This plate is the ground spring of a prosthetic foot: it carries 3,070 N at the ball in every running stride, and its left and right halves must give separately on side slopes. Take as datum the point midway between the two heel bolts on the plate's top face, 17 mm above the floor, where the face falls rearward by 17°; the bolts stand square to it, 21 mm apart across the foot, in nuts with 11.95 mm barrels and 24 mm flanges, cut to 20.8 mm across the foot, that bear on the underside with a 1 mm root radius, while a wedge-shaped tongue lies on top from the heel to 59 mm ahead, flat for the first 22 mm ahead and then on a 95 mm arch. The ball touches the floor 125 mm ahead, a rubber pad needs 7 mm under the heel's end, the shell inside is 240 mm long, 72 wide at the ball and 52 at the heel, and 400 are needed a year for wet, salty use.

Running bends the plate most where the tongue stops supporting it, 66 mm behind the ball. Carbon and epoxy, 6.9 mm thick and 55 mm wide there, sees 3,070 × 66 / (55 × 6.9²/6) = 464 MPa, 42% of its strength. Load nearer the toe works the ramp harder, so that needs a fatigue test.

Plies drop off from 7 mm at the arch to 4.5 at the ball and 3 at the toe, which lets the forefoot bend. They are laid into a wide panel, cured to the side view, and each plate is routed out.

A 2 mm slit frees the two halves. It ends in a 5 mm relief hole 31 mm behind the tongue's nose, where the plate is backed. The nut holes are reamed to 12 mm for a dowel fit, and countersunk by 1 mm to clear the flange's root. From 11 mm behind the bolts the underside runs level, which leaves the pad its 7 mm.

The model, in CadQuery:

```python
"""Sole plate. x runs across the foot, y to the heel, z up from the floor; the brief's datum lies at y 13.2, z 16.9."""

from math import cos, degrees, radians, sin
import cadquery as cq

TAIL_SLOPE = 17  # the heel falls to the rear
BEND_Y, BEND_Z = 17.5, 65.2  # a point above the heel, from which the heel's sizes run, tilted by its slope
OUTER_R = 45
RELIEF_D = 5
HEEL_BOLT_AT = 10
HEEL_BOLT_PITCH = 21
BARREL_HOLE = 12
NUT_ROOT_R = 1
TONGUE_T = 2.5  # the tongue's flat tail, on the heel
SOLE_T, BALL_T, TOE_T, SOLE_EDGE = 7, 4.5, 3, 1
HEEL_R, HEEL_ROUND = 22.5, 15
HEEL_LEVEL_FROM = 21  # behind the T-nuts the underside runs level, which leaves the pad its thickness
ARCH_FROM, ARCH_R, RAMP_ANGLE = -12, 95, 30
BALL_R, BALL_RISE, BALL_FLAT = 40, 2.5, 29
TOE_R, TOE_ANGLE, TOE_FLAT = 200, 12, 12
TOE_Y = -195
SOLE_ROWS = [(-12, 25), (-35, 28), (-60, 29.5), (-85, 31.5), (-110, 33.5), (-135, 33.5), (-155, 31), (-172, 25.5), (-187, 15.5)]  # y, half width
SOLE_SLIT, SOLE_SLIT_END = 2, -14  # the slit ends in a relief hole under the tongue, behind the greatest moment
SOLE_R = OUTER_R + TONGUE_T  # from the point above the heel down to the sole's upper face
HEEL_BOLTS = [(side * HEEL_BOLT_PITCH / 2, HEEL_BOLT_AT) for side in (1, -1)]
TAIL = cq.Location((0, BEND_Y, BEND_Z), (-TAIL_SLOPE, 0, 0))


def seen(frame, y, z):
    """A point of a frame's side view, in the side view of the frame that holds it."""
    return (frame * cq.Location((0, y, z))).toTuple()[0][1:]


def toward(heading):
    """The unit vector along a heading."""
    return cq.Vector(cos(radians(heading)), sin(radians(heading)))


def walk(start, heading, legs, distance=1e9):
    """Place and heading after a distance along legs: each is a length, or (radius, degrees to the left)."""
    point = cq.Vector(*start)
    for leg in legs:
        if isinstance(leg, tuple):
            radius = leg[0] if leg[1] > 0 else -leg[0]
            step = min(distance, radius * radians(leg[1]))
            centre = point + toward(heading + 90) * radius
            heading += degrees(step / radius)
            point = centre - toward(heading + 90) * radius
        else:
            step = min(distance, leg)
            point += toward(heading) * step
        distance -= step
    return point, heading


def run(legs):
    """Length of the legs."""
    return sum(leg[0] * radians(abs(leg[1])) if isinstance(leg, tuple) else leg for leg in legs)


def beside(start, heading, legs, distance, left):
    """The point so far to the left of the legs."""
    point, heading = walk(start, heading, legs, distance)
    return (point + toward(heading + 90) * left).toTuple()[:2]


def round_end(centre, radius, z):
    """What is cut away behind a round heel end."""
    return (
        cq.Workplane("XY", origin=(0, centre, z))
        .moveTo(radius, 0)
        .threePointArc((0, radius), (-radius, 0))
        .lineTo(-2 * radius, 0)
        .lineTo(-2 * radius, 2 * radius)
        .lineTo(2 * radius, 2 * radius)
        .lineTo(2 * radius, 0)
        .close()
        .extrude(2 * SOLE_T, both=True)
    )


SOLE_START, SOLE_HEADING = seen(TAIL, HEEL_ROUND + HEEL_R, -SOLE_R), 180 - TAIL_SLOPE
ARCH_LEGS = [HEEL_ROUND + HEEL_R - ARCH_FROM, (ARCH_R, TAIL_SLOPE + RAMP_ANGLE)]
RAMP = (walk(SOLE_START, SOLE_HEADING, ARCH_LEGS)[0].y - BALL_R * (1 - cos(radians(RAMP_ANGLE))) - BALL_T) / sin(radians(RAMP_ANGLE))  # the ball stands on the floor
SOLE_LEGS = [*ARCH_LEGS, RAMP, (BALL_R, -RAMP_ANGLE - BALL_RISE), BALL_FLAT, (TOE_R, -TOE_ANGLE), TOE_FLAT]
CREST, BALL = ARCH_LEGS[0] + ARCH_R * radians(TAIL_SLOPE), run(SOLE_LEGS[:3]) + BALL_R * radians(RAMP_ANGLE)  # distances from the heel


def on_sole(distance, depth=0):
    return beside(SOLE_START, SOLE_HEADING, SOLE_LEGS, distance, depth)


HEEL_LEVEL = seen(TAIL, HEEL_LEVEL_FROM, -SOLE_R - SOLE_T)[1]


def sole_thickness(distance):
    """The plies drop off from the crest of the arch to the ball, and slowly on to the toe."""
    if distance > BALL:
        return BALL_T + (TOE_T - BALL_T) * ((distance - BALL) / (run(SOLE_LEGS) - BALL)) ** 2
    share = max(distance - CREST, 0) / (BALL - CREST)
    return SOLE_T + (BALL_T - SOLE_T) * share * share * (3 - 2 * share)


def sole_underside(steps=24):
    distances = [CREST + (run(SOLE_LEGS) - CREST) * k / steps for k in range(steps + 1)]
    return [on_sole(d, sole_thickness(d)) for d in distances]


def sole_side():
    under = sole_underside()
    side = (
        cq.Workplane("YZ")
        .moveTo(*on_sole(0))
        .lineTo(*on_sole(0, SOLE_T))
        .lineTo(*on_sole(SOLE_LEGS[0], SOLE_T))
        .threePointArc(on_sole((SOLE_LEGS[0] + CREST) / 2, SOLE_T), under[0])
        .spline(under[1:], includeCurrent=True)
        .lineTo(*on_sole(run(SOLE_LEGS)))
    )
    # back along the upper face, from the toe to the heel
    for k in reversed(range(len(SOLE_LEGS))):
        leg, start = SOLE_LEGS[k], run(SOLE_LEGS[:k])
        if isinstance(leg, tuple):
            side = side.threePointArc(on_sole(start + run([leg]) / 2), on_sole(start))
        else:
            side = side.lineTo(*on_sole(start))
    return side.close()


def sole_plan():
    heel = seen(TAIL, HEEL_ROUND, -SOLE_R - SOLE_T)[0]
    back = SOLE_START[0] + 1
    return (
        cq.Workplane("XY")
        .moveTo(0, back)
        .lineTo(HEEL_R, back)
        .lineTo(HEEL_R, heel)
        .spline(
            [*[(half, y) for y, half in SOLE_ROWS], (0, TOE_Y)],
            tangents=[(0, -1), (-1, 0)],
            includeCurrent=True,
        )
        .mirrorY()
    )


end = round_end(HEEL_ROUND, HEEL_R, -SOLE_R)
level = cq.Workplane("XY", origin=(0, 0, HEEL_LEVEL - SOLE_T)).box(
    4 * HEEL_R, 4 * HEEL_R, SOLE_T, centered=(True, False, False)
)
part = (
    sole_side()
    .extrude(2 * HEEL_R, both=True)
    .intersect(sole_plan().extrude(BEND_Z, both=True))
    .cut(cq.Workplane(obj=end.val().moved(TAIL)))
    .cut(level)
)

# the rim of the upper face
part = (
    part.faces()
    .filter(lambda face: face.normalAt().z > 0.5)
    .edges("not |X")
    .fillet(SOLE_EDGE)
)

slit = (
    cq.Workplane("XY", origin=(0, SOLE_SLIT_END, 0))
    .circle(RELIEF_D / 2)
    .extrude(BEND_Z, both=True)
    .moveTo(0, TOE_Y / 2)
    .rect(SOLE_SLIT, -TOE_Y)
    .extrude(BEND_Z, both=True)
)
part = part.cut(slit)

# the barrels' holes, from the underside of the heel
underside = cq.Plane(TAIL * cq.Location((0, 0, -SOLE_R - SOLE_T), (0, 180, 0)))
result = (
    part.copyWorkplane(cq.Workplane(underside))
    .pushPoints(HEEL_BOLTS)
    .cskHole(BARREL_HOLE, BARREL_HOLE + 2 * NUT_ROOT_R, 90)
)
```
